Job: join two crank arms into one yoke, so that a single push rod turns a pair of fins.

Measure from the middle of the yoke. The arms are 316 stainless, 14 mm thick, with 8 mm bores chamfered 0.5 mm at both ends; their inner faces must stand 37 mm either side of the middle, parallel and in line for good. The push rod is acetal, 5 mm thick, with a 10 mm bore, and runs 17.2 mm off the middle. It pushes or pulls with up to 146 N while the yoke swings ±15°, always wet with sea water. Nothing may stand out beyond the arms' outer faces. The yearly need is four.

A stepped pin sets the arms' spacing by itself. The middle is 74 mm long and 9.9 mm across; each end drops to 7.95 mm, and the shoulder stops the arm at 37 mm. The bore's chamfer opens to 9 mm, so the shoulder's own chamfer is 0.1 mm at most: that keeps it flat to 9.7 mm, a ring 0.35 mm wide. A 0.3 mm chamfer would leave 0.15 mm, which the usual 0.2 mm tolerance on the bore's chamfer can take away; from this ring it leaves 0.15 mm at worst.

The ends are bonded into the 8 mm bores, with 0.05 mm on the diameter for the adhesive. They are 13 mm long and so finish 1 mm inside the arms' outer faces. Being round, they let the arms turn until the adhesive has cured, so a straight 7.95 mm bar through both arms' fin bores holds them in line meanwhile. The push rod goes on the pin before the second arm, as it can't pass an arm afterwards.

The push rod runs straight on the pin with 0.1 mm of play, acetal on ground steel, wetted by the sea. At 146 N the bending moment is 146 × 19.8 × 54.2 / 74 = 2.1 N m, only 22 MPa.

It is turned from 316, the arms' own steel, so the joint makes no galvanic pair. The journal is ground and the pin passivated.

CAD program (CadQuery, mm):

```python
"""Crank pin."""

import cadquery as cq

LEAD_IN = 0.5
STOCK_IN = 37
WEB_T = 14
CRANK_PIN_D, CRANK_PIN_END_D = 9.9, 7.95


def make_crank_pin():
    tip = STOCK_IN + WEB_T - 1
    ends = (
        cq.Workplane("XY")
        .cylinder(2 * tip, CRANK_PIN_END_D / 2)
        .edges("%CIRCLE")
        .chamfer(LEAD_IN)
    )
    pin = (
        cq.Workplane("XY")
        .cylinder(2 * STOCK_IN, CRANK_PIN_D / 2)
        .edges("%CIRCLE")
        .chamfer(0.1)  # 0.1 at most: the shoulder stops the arm outside its bore's chamfer
    )
    return pin.union(ends)


result = make_crank_pin()
```
